The back of a drone's stabilised camera is open for fitting the module and needs a removable closure against dust, 100,000 a year. The case's rear face is 28.6 x 22.6 mm with corners of about 6 mm radius, and its opening is 26.4 x 20.4 mm; from the centre of that face, seen from behind, M1.6 threads lie 10.6 mm to the left and 7.6 mm up, and at the diagonally opposite place, in 5.3 mm bosses that stand flush with the face in those corners of the opening, while thin camera wires cross the middle about 2 mm inside. The camera tilts about a level axis 9.5 mm ahead of the face, and everything on its back, screw heads included, must stay within 18 mm of that axis; weight here upsets the balance, and there is no load but handling.

Little load and a balanced camera call for a light part, so I mould a plain plate in PC-ABS, 1.2 mm thick. It matches the case's 28.6 x 22.6 mm outline, and its edges lean in 10 degrees toward the back. Its corners then swing about 15.4 mm from the tilt axis, and the heads of M1.6 screws, 1.3 mm high, stay within that too, so they can lie on the surface and the plate needs no pockets.

Two 1.8 mm holes at opposite corners take the screws. Two low ribs, 12 mm long, 1.25 mm wide and 0.8 mm high, enter the opening at its top and bottom with 0.15 mm to spare, and keep the plate in line while the screws go in. The space between them is left flat, because the camera's wires cross there.

The part in build123d (millimetres):

```python
"""Camera lid. The origin is on the tilt axis, 9.5 ahead of the case's rear face; z points forward along the line of sight, y up."""

import math
from build123d import *

WALL = 1.2
CAMERA_W = 29
CAMERA_H = 23
CAMERA_BACK = 9.5
LID_SCREW = (10.6, 7.6)


def outline(corners, plane=Plane.XY, blend=False):
    """A closed outline through corners (u, v, r): r is a radius, or with blend the length of a parabolic blend."""
    spots = [Vector(c[0], c[1]) for c in corners]
    ways = [((spots[k - 1] - p).normalized(), (spots[(k + 1) % len(spots)] - p).normalized()) for k, p in enumerate(spots)]
    halves = [math.radians(a.get_angle(b)) / 2 for a, b in ways]
    legs = [c[2] if blend else c[2] / math.tan(h) for c, h in zip(corners, halves)]
    room = [min(1, 0.96 * (p - spots[k - 1]).length / (legs[k] + legs[k - 1] + 1e-9)) for k, p in enumerate(spots)]
    legs = [leg * min(room[k], room[(k + 1) % len(spots)]) for k, leg in enumerate(legs)]
    ends = [(p + a * leg, p + b * leg) for p, (a, b), leg in zip(spots, ways, legs)]
    edges = []
    for k, (p, q) in enumerate(ends):
        if legs[k]:
            edges.append(Edge.make_bezier(p, spots[k], q) if blend else Edge.make_tangent_arc(p, -ways[k][0], q))
        edges.append(Edge.make_line(q, ends[(k + 1) % len(ends)][0]))
    return plane * Wire(edges)


def inset(corners, gap, blend=False):
    """The same outline, gap further in; gap may be a list with a value for each corner."""
    spots = [Vector(c[0], c[1]) for c in corners]
    turn = math.copysign(1, sum(spots[k - 1].cross(p).Z for k, p in enumerate(spots)))
    out = []
    for k, p in enumerate(spots):
        g = gap[k] if isinstance(gap, list) else gap
        a, b = (p - spots[k - 1]).normalized(), (spots[(k + 1) % len(spots)] - p).normalized()
        q = p + Vector(-a.Y - b.Y, a.X + b.X) * (turn * g / (1 + a.dot(b)))
        bend = turn * a.cross(b).Z
        less = g * bend / (1 + a.dot(b)) if blend else g * math.copysign(1, bend)
        out.append((q.X, q.Y, max(corners[k][2] - less, 0.25) if corners[k][2] else 0))
    return out


def rectangle(width, length, r=0, u=0, v=0):
    return [(u + a * width / 2, v + b * length / 2, r) for a, b in ((-1, -1), (1, -1), (1, 1), (-1, 1))]


def prism(corners, start, end, draft=0, plane=Plane.XY):
    """The outline extruded from one height to another, narrowing by the draft angle."""
    if not draft:
        return Solid.extrude(Face(outline(corners, plane.offset(start))), plane.z_dir * (end - start))
    narrow = inset(corners, abs(end - start) * math.tan(math.radians(draft)))
    return Solid.make_loft([outline(corners, plane.offset(start)), outline(narrow, plane.offset(end))], ruled=True)


def lid_screws():
    return [LID_SCREW, (-LID_SCREW[0], -LID_SCREW[1])]


plan = inset(rectangle(CAMERA_W, CAMERA_H, 6), 0.2)
with BuildPart() as lid:
    add(prism(plan, -CAMERA_BACK, -CAMERA_BACK - WALL, 10))
    add(prism(rectangle(12, CAMERA_H - 2.9, 1), -CAMERA_BACK, -CAMERA_BACK + 0.8, 3) - prism(rectangle(14, CAMERA_H - 5.4), -CAMERA_BACK + 1, -CAMERA_BACK))
    with Locations(*[(x, y, -CAMERA_BACK) for x, y in lid_screws()]):
        Hole(0.9, 2)

result = lid.part
```
